Between a plastic tank of disinfectant and its removable lid a seal is needed against splashes and a fog pressure of 5 mbar. From the middle of the tank's mouth, the mouth measures 172 × 152 mm with corners of 20 mm radius, and the lid 208 × 188 mm with corners of 10 mm. Ten M5 screws hold the lid, at (±95, ±85), (±95, 0) and (±32, ±85); their nuts sit in the tank's top, which is 3.5 mm of HDPE, and have heads 10 mm across that stand 1.6 mm above the tank and stop the lid there. The liquid is dilute hydrogen peroxide or hypochlorous acid, the lid comes off now and then for service, and one is needed per robot, 200 a year.

The nut heads fix the gap at 1.6 mm however hard the screws are tightened. A sheet 2 mm thick is then squeezed by 20%, enough to seal 5 mbar without crushing. Solid rubber won't do: at 60 Shore A it takes at least 0.7 MPa to squeeze it so far, or 8.6 kN over the gasket's 12 350 mm², and the tank's thin top would bend away between the screws. The sheet must be soft closed-cell sponge, which takes about 0.04 MPa, or 0.5 kN in all and 50 N at each screw. I choose EPDM for its resistance to dilute oxidising disinfectants; a soak test should confirm it.

The gasket is cut flat in one piece, so no joint can leak. Outside it follows the lid and inside the mouth, which leaves a band 18 mm wide.

The ten holes are 10.5 mm across, so that the rubber lies flat around the nut heads instead of riding on them. Between each hole and the mouth at least 3.75 mm of rubber remains, which keeps liquid away from the screws. Outside the holes at least 3.3 mm remains, so the piece holds together when it is lifted off.

CAD program (CadQuery, mm):

```python
"""Tank gasket."""

import cadquery as cq


def grid(dx, dy, x=0, y=0): return [(x + i * dx / 2, y + j * dy / 2) for i in (-1, 1) for j in (-1, 1)]


TANK_MOUTH = (172, 152, 20)
LID = (208, 188, 12)
LID_CORNER = 10
GASKET_T = 2
RIVNUT_D = 7
LID_SCREWS = grid(190, 170) + [(95, 0), (-95, 0)] + [(32, 85), (-32, 85)]
STAY_SCREWS = [(32, -85), (-32, -85)]


def slab(w, h, t, r):
    return cq.Workplane("XY").rect(w, h).extrude(t).edges("|Z").fillet(r)


def make_tank_gasket():
    return (
        slab(*LID[:2], GASKET_T, LID_CORNER)
        .cut(slab(*TANK_MOUTH[:2], GASKET_T, TANK_MOUTH[2]))
        .cut(
            cq.Workplane("XY")
            .pushPoints(LID_SCREWS + STAY_SCREWS)
            .circle((RIVNUT_D + 3.5) / 2)
            .extrude(GASKET_T)
        )
    )


result = make_tank_gasket()
```
